- Holds the mains cable's gland at the rear of a warehouse machine, so that the rear cover can come off with the cable still connected.
- Datum: the inside corner where a level tie's top face meets a rear post's inner face.
- Cable centre: 19 mm from the post and 94 mm above the tie.
- Gland: M20 x 1.5 with 9 mm of thread. Its nut is 6 mm high and 26 mm across flats.
- The cover lies 10 mm behind the plate's outer face.
- Load: tugs on a cable that lies on the floor behind the machine.
- IP54 applies to the cabinet, not here. 40 are needed a year.

The gland has to belong to the frame, not the cover, so the plate fills part of the corner between tie and post and is welded to both. Two welded edges at right angles keep it stiff against a tug from any side.

I cut it from 3 mm S235 by laser. The thickness follows from the gland: 3 mm of plate and 6 mm of nut use its 9 mm of thread exactly. The plate is 56 mm wide and 130 mm high. Its 20.4 mm hole sits 19 mm from the post, and the nut's corners reach 15 mm, so 4 mm remains to turn it. On the free side there is 37 mm from the hole's centre to the edge.

The model, in build123d:

```python
"""Gland plate, about its middle, which lies 28 mm from the post and 65 mm above the tie. X runs toward the post, Y up."""

from build123d import *

WALL_T = 3
COLUMN_T = 4
PLATE_T = 10
RAIL = (40, 120, 4)
POST = (80, 80, 4)
HALF = 670
SKIN = HALF - COLUMN_T  # outer face of rails and posts
WALL_TOP = 2200
RAIL_Z = (PLATE_T + RAIL[1] / 2, 1440, WALL_TOP - RAIL[1] / 2)
TIE_L = 2 * (SKIN - POST[0])
GLAND_D = 20
GLAND_PLATE = (56, 130)
SHELF_Z = RAIL_Z[1] + RAIL[1] / 2
GEAR_X = 555
FRAME_EARTH = (12, 213)
ENTRY_Z = 70
REAR_ENTRY = {"lift valve": (-40, 18, 6), "finger valve": (-26, 18, 6), "motor": (-10, 18, 10), "mains": (12, 14, 12),
              "pressure switch": (-40, 0, 5), "low sender": (-26, 0, 5), "high sender": (-12, 0, 5), "carriage": (-13, -18, 8), "earth": (FRAME_EARTH[0], -14, 4)}
GLAND_AT = (GEAR_X + REAR_ENTRY["mains"][0], SHELF_Z + PLATE_T + ENTRY_Z + REAR_ENTRY["mains"][1])
GLAND_PLATE_AT = ((TIE_L - GLAND_PLATE[0]) / 2, SHELF_Z + GLAND_PLATE[1] / 2)
outline = GLAND_PLATE
thickness = WALL_T
holes = [(GLAND_AT[0] - GLAND_PLATE_AT[0], GLAND_AT[1] - GLAND_PLATE_AT[1], GLAND_D + 0.4)]
corner = 2
slots = ()

with BuildPart() as part:
    with BuildSketch() as flat:
        if isinstance(outline, list):
            Polygon(*outline, align=None)
        else:
            Rectangle(*outline)
        fillet(flat.vertices(), corner)
        for x, y, d in holes:
            with Locations((x, y)):
                Circle(d / 2, mode=Mode.SUBTRACT)
        for x, y, size in slots:
            with Locations((x, y)):
                SlotOverall(*size, mode=Mode.SUBTRACT)
    extrude(amount=thickness / 2, both=True)

result = part.part
```
